Two flexible cords, 5.5 mm thick, run level in a steel floor plate and then turn straight up into a fixed hollow spindle. Something must lead them round that corner without a sharp edge. Heights are from the plate's top face. The plate has a 44 mm hole on the spindle's axis. The spindle stands on the plate; its bore is 22 mm, and from below it has a recess 48.2 mm across and 10.1 deep. The cords arrive in a steel duct that ends 22 mm from the axis, and the underside of its roof lies 1.5 mm down. The cords don't move in use but are drawn through at assembly and for repair, and a clamp elsewhere takes their pull. It's for indoor use, 30 pieces a year.

Cords drawn round a corner want a smooth, slippery surface that doesn't cut, so this is acetal, turned complete from rod and parted off.

The inside is a trumpet. It starts at the spindle's 22 mm bore and opens with a 10 mm radius to 42 mm at the bottom. That is about as large a radius as fits, since the lip has to pass the plate's 44 mm hole and is 43.4 mm across. The lip hangs 2 mm below the plate's top, half a millimetre lower than the duct's roof, so the cords touch acetal before they reach the steel edge.

Above the lip the body is 48 mm across and 10 high. It fills the spindle's recess, and its shoulder rests on the plate. Once the spindle is screwed down the bush is captive, and it needs no screw or glue.

CAD program (build123d, mm):

```python
"""Cord bush. Its lip hangs below the duct's roof, so that the cables meet no steel edge."""

from build123d import *

MAINS_HOLE = 44
TRUMPET_D, TRUMPET_UP, TRUMPET_LIP, TRUMPET_R = 48, 10, 2, 10  # the bush round which they turn up into the spindle
SPINDLE_BORE = 22


def trumpet_outside():
    """From the lip to the top. The plate holds its shoulder up in the spindle."""
    r, lip = TRUMPET_D / 2, MAINS_HOLE / 2 - 0.3
    return [(lip, -TRUMPET_LIP), (lip, 0), (r, 0), (r, TRUMPET_UP)]


TRUMPET_CENTRE = (SPINDLE_BORE / 2 + TRUMPET_R, TRUMPET_R - TRUMPET_LIP)
TRUMPET_ARC = [(TRUMPET_CENTRE[0], -TRUMPET_LIP), (SPINDLE_BORE / 2, TRUMPET_CENTRE[1])]

with BuildPart() as bush:
    with BuildSketch(Plane.XZ):
        with BuildLine():
            Polyline(TRUMPET_ARC[0], *trumpet_outside(), (SPINDLE_BORE / 2, TRUMPET_UP), TRUMPET_ARC[1])
            RadiusArc(*TRUMPET_ARC, TRUMPET_R)
        make_face()
    revolve(axis=Axis.Z)

result = bush.part
```
